- Job: the stiff, vented front of a lockable 1U server bezel; it carries every other piece.
- Datum: centre of the front plane; x along, y up, z back to the server's face at 26 mm.
- Room: 43.65 mm high, 450 long, nothing before z = -3. Mass 330 g at most.
- Air: 20 l/s at 5 m/s or less.
- End blocks: 3 mm countersunk screws through top and bottom at x = -213, z = 18.8; and at x = 206.3, z = 17 (bottom) and 19.5 (top).
- Lock: 12 mm barrel, 10.6 over flats, at (194, -4.5); 16 mm head, shoulder at z = 10.9.
- Button: 6.5 x 11 mm, centred at (208.35, -3.7), moves 4 mm up.
- Badge: 26.4 mm disc at the centre, 1.8 deep; 2.2 mm posts at (±6.7, -6.6), lugs 1.6 x 3.2 mm at (±10.7, 3.8).
- Key holder: ST2.2 screws at (49.5, 2.8) and (133.5, 2.8), seats at z = 11.8.
- Load: 100 N pull at middle or ends.
- 100,000 a year.

The frame needs stiffness and many seats, so it is one hot-chamber zinc casting, painted. Folded steel would need the lock seat and bosses added.

The wall is 1.7 mm. The flanges thin to 1.5 at the rims, because the inside has 1.5 degrees of draft and the outside 0.75.

Five windows parted by four uprights leave about 4,700 mm² once the badge and key holder are in place: 0.020 / 0.0047 = 4.3 m/s. They open along the die's pull and have rounded lips for fingers.

The ends sweep back by 11 degrees, which brings the front close to the lock's shoulder. The lock hole is 12.1 by 10.7, so its flats stop the barrel from turning.

The flange holes run across the pull and are drilled in a jig, as are two 3.8 mm hanging holes. The holder bosses are cored, then drilled to 1.95 for their screws.

The model, in CadQuery:

```python
"""Frame."""

import cadquery as cq
from math import radians, tan

LENGTH, HEIGHT, DEPTH = 440, 42, 26
TIP, EDGE = LENGTH / 2, HEIGHT / 2
WALL, RIM, RIM_R = 1.7, 1.5, 0.5  # the flanges thin to RIM, and are rounded there
DRAFT_OUT, DRAFT_IN, END_LEAN, EDGE_R = 0.75, 1.5, 6, 2.3
SWEEP_X, SWEEP, SWEEP_R = 150, 11, 80  # the band sweeps back toward both ends
CREASE_Y, FACET = -3, 30  # the facet above the band
RECESS, GRILLE_Y, GRILLE, JOG = 3, 1.6, 43, 0.3  # the grille lies sunk in that facet
STEP_X, STEP_Y, STEP_R, DIAGONAL = 186.5, -0.9, (20, 5), 19  # outline of the sunk grille
LOW_RIM, LOW_RIM_X, LOW_RIM_R = 17.3, (146, 192), 40  # the lower flange is cut down between the ends
UPRIGHTS, UPRIGHT_W = (49.5, 133.5), 10.8
WINDOW_X, WINDOW_Y, WINDOW_KNEE, WINDOW_R, LIP_R = 183.8, (1.3, 19), 148.5, 2.4, 0.3
HANG_HOLE, HANG_X, HANG_Z = 3.8, 199.3, 21.5
BADGE_D, BADGE_T, SEAT_D, BACKING_D = 26.4, 1.8, 28.8, 23.8
SEAT_Z = BADGE_T + WALL
POSTS = [(-6.7, -6.6), (6.7, -6.6)]
POST_D = 2.2
SEAT_HOLE_Y, SEAT_HOLE = -10.5, 4.4
LUG_X, LUG_Y, LUG_W, LUG_L = 10.7, 3.8, 1.6, 3.2
LOCK_X = 194
LOCK_Y = -4.5
LOCK_D = 12
LOCK_FLATS = 10.6
LOCK_HEAD = 16
BOSS_D = 22.4
BOSS_Z = 12.6
BOSS_DRAFT = 8
BOSS_R = 2.2
LOCK_Z = BOSS_Z - WALL
BARREL_PLAY = 0.1
ROOT_R = 0.4
DRAFT, SHUT, BASE = 1, 3, 10  # draft, draft where steel shuts on steel, a level below the blocks' seats
SCREW_HEAD = 5.6
SCREW_HOLE = 3.3
HOOK_SCREW = (7, 18.8)
LATCH_SCREWS = {-1: (-13.7, 17), 1: (-13.7, 19.5)}
STROKE = 4
PLAY = 0.3
SLIDER_Z = 15.6
BUTTON_X = (-14.9, -8.4)
BUTTON_Y = (-9.2, 1.8)
BUTTON_WALL = 1.5
HOLDER_SCREWS, STUD_D, STUD_Z = [(x, 2.8) for x in UPRIGHTS], 4.9, 11.8
STUD_CORE, STUD_HOLE, STUD_SINK = (1.7, 4), (1.95, 4.8), 2.4  # cored, then drilled and countersunk for ST2.2 in zinc


def slope(degrees):
    return tan(radians(degrees))


def around(middle, width):
    return middle - width / 2, middle + width / 2


def grown(span, by):
    return span[0] - by, span[1] + by


def outline(corners):
    """A sketch through corners (u, v) or (u, v, radius)."""
    sketch = cq.Sketch().polygon([c[:2] for c in corners + corners[:1]])
    for u, v, r in (c for c in corners if c[2:] and c[2]):
        sketch = sketch.vertices(cq.selectors.NearestToPointSelector((u, v, 0))).fillet(r).reset()
    return sketch


def prism(corners, z, angle=DRAFT):
    """An outline at the first z that narrows toward the second."""
    return cq.Workplane("XY", origin=(0, 0, z[0])).placeSketch(outline(corners)).extrude(z[1] - z[0], taper=angle)


def pad(x, y, z, r=0, angle=DRAFT):
    """The same for a rectangle."""
    return prism([(x[0], y[0], r), (x[1], y[0], r), (x[1], y[1], r), (x[0], y[1], r)], z, angle)


def post(at, d, z, angle=DRAFT):
    """The same for a circle."""
    way = z[1] - z[0]
    cone = cq.Solid.makeCone(d / 2, d / 2 - abs(way) * slope(angle), abs(way),
                             cq.Vector(at[0], at[1], z[0]), cq.Vector(0, 0, way))
    return cq.Workplane(obj=cone)


def section(corners, plane, span):
    """An outline on XZ or YZ, run between two y or two x."""
    start, end = span
    if plane == "XZ":  # its normal is -y
        return cq.Workplane("XZ", origin=(0, start, 0)).placeSketch(outline(corners)).extrude(start - end)
    return cq.Workplane("YZ", origin=(start, 0, 0)).placeSketch(outline(corners)).extrude(end - start)


def seams(body, tool):
    """The edges where the faces of a tool have cut those of a body."""
    shape = tool.val()
    own = cq.Compound.makeCompound(shape.Edges())

    def is_seam(edge):
        middle = cq.Vertex.makeVertex(*edge.positionAt(0.5).toTuple())
        return middle.distance(shape) < 1e-3 < middle.distance(own)

    return body.edges().filter(is_seam)


def hull(inset=0, sunk=0, knee=CREASE_Y, angle=FACET, sides=(-EDGE, EDGE)):
    """All that lies behind the swept band and one sloping facet, between two flanges."""
    z, far, top = sunk + inset, TIP + 25, DEPTH + 15
    sweep_x, knee = SWEEP_X - inset * slope(SWEEP / 2), knee - inset * slope(angle / 2)
    rise, lean, r = z + (far - sweep_x) * slope(SWEEP), slope(DRAFT_IN if inset else DRAFT_OUT), EDGE_R - inset
    facet_z = (z + (sides[1] - DEPTH * lean - knee) * slope(angle)) / (1 - lean * slope(angle))
    body = section([(sides[0] - (top - DEPTH) * lean, top), (sides[0] + (DEPTH - z + 5) * lean, z - 5),
                    (knee - 5 / slope(angle), z - 5), (sides[1] - (DEPTH - facet_z) * lean, facet_z, r),
                    (sides[1] + (top - DEPTH) * lean, top)], "YZ", (-far, far))
    body = body.intersect(
        section([(-far, top), (-far, rise), (-sweep_x, z, SWEEP_R - inset), (sweep_x, z, SWEEP_R - inset), (far, rise), (far, top)],
                "XZ", (-HEIGHT, HEIGHT)))
    band = body.faces().filter(lambda f: f.normalAt().z < -0.95)
    return band.edges().filter(lambda e: e.Center().y < sides[0] + 1).fillet(r)


def sunk_grille(inset, sides):
    """The room that the sunk grille takes out of the front."""
    x, y, knee = STEP_X + inset, STEP_Y - inset, SWEEP_X + inset * slope(DIAGONAL / 2)
    half = [(knee, y, STEP_R[0] + inset), (x, y + (x - knee) * slope(DIAGONAL), STEP_R[1] + inset), (x, HEIGHT)]
    floor = hull(inset, RECESS, GRILLE_Y, GRILLE, sides)
    recess = prism(half + [(-c[0], *c[1:]) for c in reversed(half)], (0, DEPTH + 2), DRAFT_IN).cut(floor)
    return seams(recess, floor).filter(lambda e: e.Center().y < EDGE - 2 * RIM).fillet(1 if inset else 0.5)


def frame_outside():
    """The frame, filled solid to its rims."""
    lean = DEPTH * slope(END_LEAN)
    body = (
        hull()
        .cut(sunk_grille(0, (-EDGE - 2, EDGE + 2)))
        .intersect(section([(-TIP, DEPTH), (lean - TIP, 0), (TIP - lean, 0), (TIP, DEPTH)], "XZ", (-HEIGHT, HEIGHT)))
        .cut(post((0, 0), BADGE_D + 0.6, (0, BADGE_T), SHUT))
        .cut(post((LOCK_X, LOCK_Y), LOCK_HEAD + 2, (LOCK_Z - 5, LOCK_Z), SHUT))  # well for the lock's head
    )
    return body.edges(cq.selectors.NearestToPointSelector((LOCK_X, LOCK_Y, LOCK_Z))).fillet(ROOT_R)


def low_rim_relief():
    a, b = LOW_RIM_X
    return section([(-b, DEPTH + 5), (-b, DEPTH), (-a, LOW_RIM, LOW_RIM_R), (a, LOW_RIM, LOW_RIM_R), (b, DEPTH), (b, DEPTH + 5)],
                   "XZ", (-3 * HEIGHT, CREASE_Y))


def frame_casting():
    inner, (low, high), (a, b), half = EDGE - RIM, WINDOW_Y, UPRIGHTS, UPRIGHT_W / 2

    room = hull(WALL, sides=(-inner, inner)).cut(sunk_grille(WALL, (-EDGE, inner - JOG)))
    # badge seat, bosses for the key holder, lock boss
    room = room.cut(post((0, 0), SEAT_D, (BADGE_T - 1, SEAT_Z), SHUT))
    for at in HOLDER_SCREWS:
        room = room.cut(post(at, STUD_D, (RECESS, STUD_Z), DRAFT_IN))
    boss = post((LOCK_X, LOCK_Y), BOSS_D, (BOSS_Z - 6, BOSS_Z), BOSS_DRAFT).edges(">Z").fillet(BOSS_R)
    room = seams(room.cut(boss), boss).fillet(ROOT_R)

    windows = pad((half - a, a - half), WINDOW_Y, (DEPTH, 0), WINDOW_R, DRAFT_IN)
    for x in (a + half, b - half), (half - b, -a - half):
        windows = windows.union(pad(x, WINDOW_Y, (DEPTH, 0), WINDOW_R, DRAFT_IN))
    for s in (-1, 1):
        windows = windows.union(
            prism([(s * (b + half), low, WINDOW_R), (s * WINDOW_KNEE, low, STEP_R[0]),
                   (s * WINDOW_X, low + (WINDOW_X - WINDOW_KNEE) * slope(DIAGONAL), WINDOW_R),
                   (s * WINDOW_X, high, WINDOW_R), (s * (b + half), high, WINDOW_R)], (DEPTH, 0), DRAFT_IN))

    frame = frame_outside().cut(room).cut(low_rim_relief())
    rims = frame.faces().filter(
        lambda f: f.normalAt().z > 0.95 and f.Center().z > LOW_RIM - 0.1 and abs(f.Center().y) > inner - JOG)
    frame = rims.edges().filter(lambda e: e.Length() > 2 * RIM).fillet(RIM_R)
    # five windows, rounded where fingers pull
    frame = seams(frame.cut(windows), windows).fillet(LIP_R)
    # backing disc, notches and holes for the badge
    frame = frame.union(post((0, 0), BACKING_D, (SEAT_Z, BADGE_T), SHUT))
    for s in (-1, 1):
        frame = frame.cut(pad(around(s * (LUG_X + 1), LUG_W + 2.4), around(LUG_Y, LUG_L + 0.4), (SEAT_Z, BADGE_T), ROOT_R, 0))
    for at, d in [((0, SEAT_HOLE_Y), SEAT_HOLE)] + [(at, POST_D + 0.3) for at in POSTS]:
        frame = frame.cut(post(at, d, (SEAT_Z, BADGE_T), DRAFT_IN))
    for at in HOLDER_SCREWS:
        frame = frame.cut(post(at, STUD_CORE[0], (STUD_Z, STUD_Z - STUD_CORE[1]), 2 * DRAFT_IN))
    # 12 mm cam-lock hole with flats
    lock = cq.Sketch().circle((LOCK_D + BARREL_PLAY) / 2).rect(LOCK_FLATS + BARREL_PLAY, LOCK_HEAD, mode="i")
    frame = frame.cut(cq.Workplane("XY", origin=(LOCK_X, LOCK_Y, LOCK_Z)).placeSketch(lock).extrude(WALL))
    return frame.cut(pad(grown([TIP + x for x in BUTTON_X], PLAY), grown((BUTTON_Y[0], BUTTON_Y[1] + STROKE), PLAY),
                         (SLIDER_Z, BASE), BUTTON_WALL, DRAFT))  # slot for the button


def flange_holes():
    """Mouth, diameter and countersink of each hole through the flanges."""
    screws = [(HOOK_SCREW[0] - TIP, HOOK_SCREW[1], s) for s in (-1, 1)] + [(TIP + x, z, s) for s, (x, z) in LATCH_SCREWS.items()]
    holes = [(*h, SCREW_HOLE, SCREW_HEAD) for h in screws] + [(s * HANG_X, HANG_Z, -1, HANG_HOLE, 0) for s in (-1, 1)]
    return [(cq.Plane((x, s * (EDGE - (DEPTH - z) * slope(DRAFT_OUT)), z), (1, 0, 0), (0, s, 0)), d, head) for x, z, s, d, head in holes]


def countersunk(mouth, d, head, depth):
    """A drill with a 90 degree countersink, clear above its mouth."""
    drill = (
        cq.Workplane("XZ")
        .polyline([(0, -depth), (d / 2, -depth), (d / 2, (d - head) / 2), (head / 2, 0), (head / 2, depth), (0, depth)])
        .close()
        .revolve(360, (0, 0, 0), (0, 1, 0))
    )
    return cq.Workplane(obj=drill.val().moved(cq.Location(mouth)))


frame = frame_casting()
for mouth, d, head in flange_holes():
    if head:
        frame = frame.cut(countersunk(mouth, d, head, 2 * RIM))
    else:
        frame = frame.cut(cq.Workplane(mouth).circle(d / 2).extrude(2 * RIM, both=True))
d, depth = STUD_HOLE
for x, y in HOLDER_SCREWS:
    frame = frame.cut(countersunk(cq.Plane((x, y, STUD_Z), (1, 0, 0), (0, 0, 1)), d, STUD_SINK, depth))
    # the drill's point
    point = cq.Solid.makeCone(d / 2, 0.05, 0.3 * d, cq.Vector(x, y, STUD_Z - depth), cq.Vector(0, 0, -1))
    frame = frame.cut(cq.Workplane(obj=point))

result = frame
```
